A vacuum gate valve moves its door on stems that pass through metal bellows. Design the ring that closes the lower end of a bellows onto its stem.

Take the bellows' lower rim as z = 0, on the stem's axis. The 316L stem is 26.94 mm in diameter below that plane and 28 mm above it, so the ring comes up from below against the shoulder. The bellows is 50 mm outside and 34 mm inside, of 0.1 mm foil, and joins the ring at its outer edge. Both joints must be helium-tight for life.

A lever's top face lies at z = -5. At assembly the ring passes down through a 53 mm opening. Vacuum inside and air outside push stem and ring upward with about 140 N. The ring reaches 120 °C, and its inner side faces clean vacuum. We need 600 a year.

Helium-tight for life at 120 °C means welds, so the ring is 316L like the stem, turned from bar.

The bore is 27 mm. It slides over the 26.94 mm shank and stops against the 28 mm shoulder, which sets its height without a fixture. The outside is 50 mm, to match the bellows and pass the 53 mm opening. At 4 mm thick it leaves 1 mm above the lever.

The difficult joint is 0.1 mm foil against a solid ring, which would draw the heat away before the edge melts. A groove 0.9 mm wide and 1.5 mm deep, cut into the rim just below the top face, leaves a lip 0.8 mm thick. The weld heats that lip and not the whole ring. Strength is no issue: 140 N over a weld only 1 mm deep around the bore, 27 x π x 1 mm, is 1.7 MPa.

CAD program (build123d, mm):

```python
"""Collar. Its underside is z = 0 here, so the bellows' lower rim, the brief's z = 0, lies at z = 4."""

from collections import namedtuple
from build123d import *

SHANK_D = 27
BELLOWS_D = 50
COLLAR_T = 4
WELD_LIP, RELIEF_D, RELIEF_W = 0.8, BELLOWS_D - 3, 0.9  # a thin lip takes the bellows' lower rim
Turned = namedtuple("Turned", "outside inside grooves inner_grooves", defaults=((), (), ()))
COLLAR = Turned([(BELLOWS_D, COLLAR_T)], [(SHANK_D, COLLAR_T)], [(RELIEF_D, COLLAR_T - WELD_LIP - RELIEF_W, RELIEF_W)])


def span(us, vs, mode=Mode.ADD):
    """Adds the rectangle between two pairs of coordinates to the sketch being built."""
    with Locations((sum(us) / 2, sum(vs) / 2)):
        Rectangle(abs(us[1] - us[0]), abs(vs[1] - vs[0]), mode=mode)


shape = COLLAR
end_chamfer = 0

with BuildPart() as part:
    with BuildSketch(Plane.XZ) as section:
        for steps, mode in ((shape.outside, Mode.ADD), (shape.inside, Mode.SUBTRACT)):
            for (d, top), (_, bottom) in zip(steps, [(0, 0), *steps]):
                span((0, d / 2), (bottom, top), mode)
        for root, z, width in shape.grooves:
            span((root / 2, root), (z, z + width), Mode.SUBTRACT)
        for root, z, width in shape.inner_grooves:
            span((0, root / 2), (z, z + width), Mode.SUBTRACT)
        if end_chamfer:
            chamfer(section.vertices().group_by(Axis.X)[-1], end_chamfer)
    revolve(axis=Axis.Z)

result = part.part
```
